- The underside of a toy dog's front paw. It houses a free roller that the paw glides on.
- Datum: the roller's axis, at the middle of the foot; mm.
- Roller: 22 across, 28 wide, on a loose steel axle 2 x 40.
- The leg swings 11° each way about a pivot 20 behind and 89 above the axis. Only the roller may touch the floor.
- Above: a plate in the leg with two bosses, 5.5 across, 17 ahead and 17 behind, faces 0.4 below the axis, for 2.6 mm screws put in from below. Two fingers of the plate press on the axle, 14.6 to 16.4 each side of the middle.
- The leg's floor is 6.4 above the axis. The roller's top passes up through it and through the plate, whose opening is 21 long and 29.2 wide. A knitted cuff, 1 thick, wraps the sole and turns in under that floor.
- The coat's opening: 68 x 48.
- Load: 50 N on the paw, any horizontal direction.
- 200,000 a year, indoor floors.

The swing sets the underside. At mid stroke the roller stands 4.8 mm below the sole. If the sole were flat, its toe would reach 1.3 mm below the roller at 11°. I curve it along its length to a 150 mm radius, and at the ends of the swing it still clears the floor by 2.2 mm.

The sole is an ABS cup, 65 x 46 mm at its rim. Above the rim the wall steps in by 1 mm, so the cuff lies flush and its lower edge is covered. The wall ends 1 mm below the leg's floor, where the cuff turns in.

The roller drops from above into an opening with 0.3 mm at each side. Its axle lies in open slots in two ribs, which need no side cores in the mould and no pressing. The plate's fingers shut the slots, and the cup's walls stop the axle from sliding out. The slots are 2.1 mm wide: at 2.0 mm they would be no wider than the axle, and could grip it.

Two cored wells sink the screw heads about 1 mm inside the underside, out of the floor's way.

The model, in CadQuery:

```python
"""Fore sole. The origin is 5 below the roller's axis; X is forward, Z up. It stays over 1.5 clear of the floor at the ends of the swing."""

import math
import cadquery as cq

KNIT = 1.0
WALL = 1.6
THIN = 1.5
DRAFT = 0.6
CLEAR = 2.9
WELL_D, WELL_BORE = 8.2, 5.6  # cored pillars that reach from a shell's wall to a screw
ROLLER_PROUD = 6
FORE_SOLE = (65, 46)
RIM_H, SOLE_H = 3, 10.4
SOLE_SCREW_X, SOLE_SEAT = 17, 3
KEEL, ROCKER_R = 1.2, 150  # the fore sole is rockered: how far its middle hangs, and its radius
ROLLER_D = 22
ROLLER_W = 28
AXLE_D = 2
AXLE_SLOT = AXLE_D + 0.1  # the axle drops in without pressing
AXLE_H = ROLLER_D / 2 - ROLLER_PROUD


def oval(size, z0, z1, less=0.0, draft=1.0):
    """An upright oval, smaller by less all round, that narrows from z0 to z1."""
    off = less + abs(z1 - z0) * math.tan(math.radians(draft))
    return (
        cq.Workplane("XY", origin=(0, 0, z0))
        .ellipse(size[0] / 2 - less, size[1] / 2 - less)
        .workplane(offset=z1 - z0)
        .ellipse(size[0] / 2 - off, size[1] / 2 - off)
        .loft(ruled=True)
    )


SOLE_SCREWS = [(-SOLE_SCREW_X, 0), (SOLE_SCREW_X, 0)]


def posts(d, root, tip):
    """Round posts or core pins at the screws from root to tip, d across at the tip."""
    length = tip - root
    post = cq.Solid.makeCone(
        d / 2 + length * math.tan(math.radians(DRAFT)), d / 2, length, cq.Vector(0, 0, root)
    )
    return cq.Workplane("XY").pushPoints(SOLE_SCREWS).eachpoint(lambda loc: post.moved(loc))


def rocker(above):
    """All that lies so far or more above the fore sole's underside."""
    return (
        cq.Workplane("XZ", origin=(0, FORE_SOLE[1], ROCKER_R - KEEL))
        .circle(ROCKER_R - above)
        .extrude(2 * FORE_SOLE[1])
    )


half, long = ROLLER_W / 2 + 0.3, ROLLER_D / 2 - 0.5

outside = (
    oval(FORE_SOLE, -KEEL - 1, SOLE_H, 0, 0)
    .intersect(rocker(0))
    .cut(rocker(WALL))
    .union(oval(FORE_SOLE, -KEEL, SOLE_H, KNIT).intersect(rocker(WALL / 2)))
)
hollow = (
    oval(FORE_SOLE, SOLE_H, -KEEL, KNIT + THIN)
    .intersect(rocker(WALL))
    .cut(posts(WELL_D, -KEEL, SOLE_SEAT + WALL))
)

# A cup with two screw wells.
cup = (
    outside.cut(hollow)
    .cut(posts(WELL_BORE, -KEEL, SOLE_SEAT))
    .cut(cq.Workplane("XY").pushPoints(SOLE_SCREWS).circle(CLEAR / 2).extrude(SOLE_H))
)

ribs = (
    cq.Workplane("XY", origin=(0, 0, WALL / 2 - KEEL))
    .pushPoints([(0, half + 1.05), (0, -half - 1.05)])
    .rect(10, 2)
    .extrude(AXLE_H + 0.6 - (WALL / 2 - KEEL), taper=DRAFT)
)
roller_room = (
    cq.Workplane("XY", origin=(0, 0, -KEEL - 1))
    .rect(2 * long, 2 * half)
    .extrude(RIM_H + KEEL + 1)
)
axle_slot = (
    cq.Workplane("XZ", origin=(0, half + 3, 0))
    .moveTo(-AXLE_SLOT / 2, SOLE_H)
    .lineTo(-AXLE_SLOT / 2, AXLE_H)
    .threePointArc((0, AXLE_H - AXLE_SLOT / 2), (AXLE_SLOT / 2, AXLE_H))
    .lineTo(AXLE_SLOT / 2, SOLE_H)
    .close()
    .extrude(2 * (half + 3))
)

result = cup.union(ribs).cut(roller_room).cut(axle_slot)
```
